We need one cover for a small field robot. It keeps dust and hands off the electronics and carries the stop button and a camera stand. Datum: ground, middle of the wheelbase; x right, y forward, z up.

It rests at z 323 on four M6 posts at x ±57, y ±174. The button's 24 mm barrel goes through at x 0, y -64; its bezel is 98 mm wide, and a hand may slap it with 200 N. The camera stand has M6 bolts at x ±58, y 297. Electronics reach up to z 316. They stand on a deck at z 222, 240 mm wide, from y -195 to 200, with side lips up to z 234. The main switch, reset button and charge socket, at y -172 to -184 on this deck, are worked from behind.

Tyres are 160 mm in diameter and 80 wide, centred at x ±160, y ±175, z 80, and one can rise 40 mm as its axle tilts. The front ones steer by up to 19 degrees. Stay within their 400 mm overall width. A cable plug at x 45, y -230, z 267 must stay reachable from above. Sun, dust and moist soil; students lift the cover off often.

For a single cover I want no tooling: one laser-cut blank of 2 mm 5052 with two bends of 4 mm inside radius, coated white. It is 360 mm wide and 555 long. The side skirts reach 159 mm below the roof's top between the wheels and stiffen its long edges.

The skirts are cut away over the tyres. The nearest edge is 38 mm from the front tyre at rest and about 6 mm with the wheel 40 mm up and straight ahead. That is for an upright wheel. The axle's tilt also leans it and steering turns it, which leaves only 1 to 2 mm at worst, some 12 degrees into the turn, so turn the raised wheel from lock to lock under the first cover before that is coated, and trim the edge if it rubs. A V notch, 50 mm deep, opens the rear edge over the plug. The nose narrows to 150 mm.

Roof and skirts alone would not keep dust and hands out. They leave both ends open, 101 mm high over the deck, and a 58 mm gap along each side of it. So a curtain of 2 mm EPDM rubber hangs from the roof to the deck at y 195 and another at y -157, ahead of the switches. Both reach from skirt to skirt, end at z 234 beside the deck, and are slit from below for the cables. Each is riveted to the rear of an aluminium angle, 10 mm high, 15 wide and 1.5 thick, which keeps it hanging straight. Four M3 x 8 button screws hold the angle under the roof, with lock nuts on top. The highest leads bend 3 mm down to pass under the front one.

I ask the deck's designer for a shelf of 2 mm sheet on each lip, from y -160 to 198, 50 mm wide and level with the lip's top, with a rubber edge that stands out 10 mm and rubs on the skirt. That reaches 120 + 50 + 10 = 180 mm from the middle, and the skirt's inside lies at 178. Without the shelves the side gaps stay open. The shelves stay on the deck: flaps on the skirts would come down on the computer's plugs, which stand out 20 mm over the right lip. A little fine dust still gets in round the cables, and the rubber stops a stray hand, not one that pushes. The roof has no spare hole, as even a 5 mm one would let dust and water fall through.

A 200 N slap bends the roof between the post rows with 200 x 110 x 238 / 348 = 15 N m. Across the flat roof, less the button hole, that is 70 MPa. The sheet close to the bezel carries more than this average, so the slap needs a test. Post and stand holes are 6.6 mm, the curtains' screw holes 3.4, the button hole 24.5.

The model, in CadQuery:

```python
"""Hood."""

import math
import cadquery as cq

CLEAR = {2: 2.4, 3: 3.4, 4: 4.5, 5: 5.5, 6: 6.6}
EDGE_BREAK = 0.3  # brushed by hand onto pieces that are too long for the tumbler
ROOF_Z, HOOD_W, HOOD_T, HOOD_BEND = 325, 360, 2, 4
TAIL_Y, NOTCH_Y, SHOULDER_Y, NOSE_Y, NOSE_W = -242, -192, 253, 313, 150
ROOF_HALF = HOOD_W / 2 - HOOD_T - HOOD_BEND
SKIRT_TOP = ROOF_Z - HOOD_T - HOOD_BEND
ROOF = [(0, NOTCH_Y), (ROOF_HALF, TAIL_Y), (ROOF_HALF, SHOULDER_Y), (NOSE_W / 2, NOSE_Y), (-NOSE_W / 2, NOSE_Y), (-ROOF_HALF, SHOULDER_Y), (-ROOF_HALF, TAIL_Y)]
SKIRT = [(TAIL_Y, SKIRT_TOP), (TAIL_Y, 285), (-226, 243), (-168, 236), (-90, 166), (93, 166), (164, 219), (SHOULDER_Y, 219), (SHOULDER_Y, SKIRT_TOP)]
POSTS = [(side * 57, end * 174) for end in (1, -1) for side in (-1, 1)]
BUTTON_Y = -64
BUTTON_BARREL = 24
CURTAIN_SCREWS = [(x, y + 8) for y in (195, -157) for x in (-150, -50, 50, 150)]  # for the angles that carry the two rubber curtains
STAND_X = 58
STAND_Y = 297


def break_edges(sheet, faces, bend_length):
    """Chamfers the outline of a sheet piece on both of its faces, but not where a bend is still to join."""
    return (
        sheet.faces(faces)
        .edges()
        .filter(lambda edge: abs(edge.Length() - bend_length) > 0.01)
        .chamfer(EDGE_BREAK)
    )


def fold(inside, t, length):
    """The quarter bend of sheet between the roof and the skirt on the +x side."""
    outside = inside + t
    s = math.sqrt(0.5)
    return (
        cq.Workplane("XZ", origin=(ROOF_HALF, TAIL_Y, SKIRT_TOP))
        .moveTo(inside, 0)
        .lineTo(outside, 0)
        .threePointArc((outside * s, outside * s), (0, outside))
        .lineTo(0, inside)
        .threePointArc((inside * s, inside * s), (inside, 0))
        .close()
        .extrude(-length)
    )


bend_length = SHOULDER_Y - TAIL_Y

roof = cq.Workplane("XY", origin=(0, 0, ROOF_Z - HOOD_T)).polyline(ROOF).close().extrude(HOOD_T)
roof = (
    break_edges(roof, "|Z", bend_length)
    .faces(">Z")
    .workplane(origin=(0, 0, ROOF_Z))
    .pushPoints([*POSTS, (-STAND_X, STAND_Y), (STAND_X, STAND_Y)])
    .hole(CLEAR[6])
    .pushPoints([(0, BUTTON_Y)])
    .hole(BUTTON_BARREL + 0.5)
    .pushPoints(CURTAIN_SCREWS)
    .hole(CLEAR[3])
)

skirt = cq.Workplane("YZ", origin=(HOOD_W / 2 - HOOD_T, 0, 0)).polyline(SKIRT).close().extrude(HOOD_T)
side = break_edges(skirt, "|X", bend_length).union(fold(HOOD_BEND, HOOD_T, bend_length))

result = roof.union(side).union(side.mirror("YZ"))
```
